In a sprung hold-down on a welding fixture, two blocks slide on one upright rod. This part joins them along one side; a second does the same opposite.

Heights are from the lower block's underside:
- The lower block runs from 0 to 14 mm, with an M4 thread in its side at 7 mm.
- The upper block runs from 69 to 82 mm, with an M4 thread at 75.5 mm. Both sides are flat and flush.
- A screw may enter the upper block by no more than 8 mm before it meets the sliding bore.
- A spring pushes the lower block down with up to 35 N, and the upper block's jaw holds the work, about 90 mm out from the rod's axis and in line with the flat sides. A hand also swings the pair 25 degrees aside together.
- Spatter lands here. 240 a year.

Each side carries half of 35 N, about 18 N. On the 46 mm² beside a screw hole that is 0.4 MPa. The jaw's reach adds 35 × 0.09 = 3.2 N m, half of it to each strip. Edgewise, 1.6 N m bends the strip with about 10 MPa at a hole, so strength settles nothing.

It is a laser-cut S235 strip, 16 × 82 × 4 mm, as long as the two blocks are from end to end. Two 4.5 mm holes sit 68.5 mm apart, over the threads. At 4 mm thick, a 10 mm screw enters the block by 6 mm and stays out of the bore. The steel is blackened.

One screw at each end keeps it simple, but then only friction keeps the strip square when the jaw presses and when the blocks are swung. The jaw asks up to 1.6 N m of each upper screw. An M4 pulled to 2 kN holds about 2000 × 0.15 × 0.003 = 0.9 N m under its head, which is too little: the upper block would tip and bind in its bore. So the screws are of class 10.9 and tightened with about 3 N m, which pulls them to 4 kN and holds 1.8 N m. That also suits a light hand; the screws must be kept tight.

CAD program (CadQuery, mm):

```python
"""Tie. Drawn lying flat, with its length along y; the lower block's underside is at y = 60."""

import cadquery as cq

HOLD_LOWER_Z = (60, 74)
HOLD_UPPER_Z = (129, 142)
TIE_W = 16
TIE_T = 4
CLEARANCE = {3: 3.4, 4: 4.5, 5: 5.5, 6: 6.6, 8: 9, 10: 11}

tie = (
    cq.Workplane("XY")
    .center(0, (HOLD_LOWER_Z[0] + HOLD_UPPER_Z[1]) / 2)
    .rect(TIE_W, HOLD_UPPER_Z[1] - HOLD_LOWER_Z[0])
    .extrude(TIE_T)
)
holes = (
    cq.Workplane("XY")
    .pushPoints([(0, sum(HOLD_LOWER_Z) / 2), (0, sum(HOLD_UPPER_Z) / 2)])
    .circle(CLEARANCE[4] / 2)
    .extrude(TIE_T)
)

result = tie.cut(holes)
```
